We need 100 of these a year, four to a machine. They hold a belt drive's 8 mm steel mounting plate above a plywood base.

The plate's underside is 58 mm above the base's upper face. From below, an M8 countersunk screw comes through the base and reaches 18 mm above that face. From above, an M8 bolt passes a 9 mm wide slot in the plate and reaches 15.4 mm below the plate's underside. The plate slides up to 8 mm either way along that slot when the belt is tensioned, and is then clamped.

Belt pull is up to 640 N, horizontal, at the plate. Assume that only two posts share it, so 320 N each. Dry indoor air.

The post is a short cantilever: 320 N × 58 mm = 18.6 N m at its foot. The steel hardly notices, but the joint to the plywood does. The foot tips about its edge, so the screw must hold 18.6 / 0.0125 = 1.5 kN with a 25 mm post. At 14 mm it would be 2.7 kN, on much less wood. I take 25 mm, which also leaves 7.5 mm of seat on each side of the 9 mm slot.

Free-cutting steel bar is turned to 58 mm, with both ends faced square since they set the plate's height. Each end has an M8 thread 21 mm deep, longer than either screw reaches. The drilled holes run 3.75 mm further and still leave 8.5 mm of solid metal between them. Both rims have a 0.5 mm chamfer. Zinc plating is enough for a dry room.

CAD program (build123d, mm):

```python
"""Drive post."""

from build123d import *

UP = (Align.CENTER, Align.CENTER, Align.MIN)
OVER = (180, 0, 0)
PITCH = {3: 0.5, 4: 0.7, 5: 0.8, 6: 1, 8: 1.25}
TAP_DRILL = {3: 2.5, 4: 3.3, 5: 4.2, 6: 5, 8: 6.8}
LEAD_IN = 0.5
BASE_T = 22
POST_D = 25
POST_THREAD = 21
DRIVE_Z = 80


def tapped(d, depth):
    """A blind thread, with three pitches of drilled hole under it."""
    Hole(d / 2, depth)
    Hole(TAP_DRILL[d] / 2, depth + 3 * PITCH[d])


def barrel(diameter, z0, z1, mode=Mode.ADD):
    with Locations((0, 0, z0)):
        Cylinder(diameter / 2, z1 - z0, align=UP, mode=mode)


diameter = POST_D
height = DRIVE_Z - BASE_T
thread = POST_THREAD

with BuildPart() as bar:
    barrel(diameter, 0, height)
    chamfer(bar.edges().filter_by(GeomType.CIRCLE), LEAD_IN)
    with Locations((0, 0, height), Location((0, 0, 0), OVER)):
        tapped(8, thread)

result = bar.part
```
